The lid over a mobile robot's electronics also carries a cart coupler and draws heat from a 30 W computer and two motor controllers; there is no fan. From its centre, with y towards the rear, it rests on 25 mm steel posts with M8 threads at (±232, ±84) and (±215, ±190); the coupler's own bolts pass through to the second four, and its flat floor lies on the lid. Heat blocks with pairs of M4 threads, 24 mm apart in x, hang below at (±48, -160) and (0, -2). Plug panels of 80 x 116 mm sit at (±195, 0). The panels below set the outline: 556 x 776 mm, 50 mm corners, stepped in 25 mm at the ends between x ±88 and 8 mm at the sides between y ±206. One thousand a year.

Heat decides the material. 6061 conducts about 167 W/mK, roughly three times as well as steel, so the plate spreads the controllers' and computer's heat over its whole area.

The screws decide the thickness. The coupler's floor lies flat on the plate, so no head may stand up. An M8 countersunk head is 5 mm deep, and 6 mm of plate holds it with 1 mm to spare. The six M4 screws for the heat blocks are countersunk too.

The four posts at (±215, ±190) get plain 9 mm holes, since the coupler's bolts pass through there and clamp the plate as they go.

The outline follows the panels, with the flanks of its steps slanted. The two openings are 81 x 117 mm, which leaves 0.5 mm round each plug panel. Everything is laser-cut from flat sheet with no tooling, then drilled and countersunk. The plate is left bare, as the coupler covers it.

The part in CadQuery (millimetres):

```python
"""Top plate."""

import cadquery as cq

HALF_W = 278
HALF_L = 388
CORNER_R = 50
END_GAP, SIDE_GAP = 112, 214  # half widths of the recesses
END_FACET = (24, 25)  # how far the facet of an end recess runs across and in
BAND_FACET = (8, 8)
TOP_T = 6
CLEAR = {3: 3.4, 4: 4.5, 5: 5.5, 6: 6.6, 8: 9, 10: 11}
TOP_POST, CARRIER_POST = (232, 84), (215, 190)
HATCH_X, HATCH_W, HATCH_L, HATCH_R = 195, 80, 116, 8
MOTOR_BOARD_AT = (0, -170)
COMPUTER_AT = (0, -2)
MODULE_X = 48
MODULE_Y = 10
BRIDGE_SCREW = 12
SIDES = (1, -1)  # left, right


def both_halves(half):
    """An outline that is symmetric about x = 0, from its +x half."""
    return [*half, *((-x, y) for x, y in reversed(half))]


def four(x, y):
    return [(x, -y), (-x, -y), (x, y), (-x, y)]


def countersink(part, places, size):
    """Clearance holes with 90 degree seats for ISO 10642 heads."""
    top = part.faces(">Z").workplane(origin=(0, 0, TOP_T))
    return top.pushPoints(places).cskHole(CLEAR[size], 2 * 1.12 * size, 90)


TOP_POSTS = four(*TOP_POST)
CARRIER_POSTS = four(*CARRIER_POST)
BRIDGES = [*((s * MODULE_X, MOTOR_BOARD_AT[1] + MODULE_Y) for s in SIDES), COMPUTER_AT]
BRIDGE_SCREWS = [(x + s * BRIDGE_SCREW, y) for x, y in BRIDGES for s in SIDES]
HATCHES = [(s * HATCH_X, 0) for s in SIDES]


end = [(END_GAP, HALF_L), (END_GAP - END_FACET[0], HALF_L - END_FACET[1])]
side = [(HALF_W - BAND_FACET[1], SIDE_GAP - BAND_FACET[0]), (HALF_W, SIDE_GAP)]
quarter = [*side, (HALF_W, HALF_L), *end]

plate = (
    cq.Workplane("XY")
    .polyline(both_halves([(x, -y) for x, y in reversed(quarter)] + quarter))
    .close()
    .extrude(TOP_T)
    .edges("|Z")
    .filter(lambda e: abs(e.Center().x) > HALF_W - 1 and abs(e.Center().y) > HALF_L - 1)
    .fillet(CORNER_R)
)

hatches = (
    cq.Workplane("XY")
    .pushPoints(HATCHES)
    .rect(HATCH_W + 1, HATCH_L + 1)
    .extrude(TOP_T)
    .edges("|Z")
    .fillet(HATCH_R + 0.5)
)
plate = plate.cut(hatches)

plate = (
    plate.faces(">Z")
    .workplane(origin=(0, 0, TOP_T))
    .pushPoints(CARRIER_POSTS)
    .hole(CLEAR[8])
)
plate = countersink(plate, TOP_POSTS, 8)
plate = countersink(plate, BRIDGE_SCREWS, 4)

result = plate
```
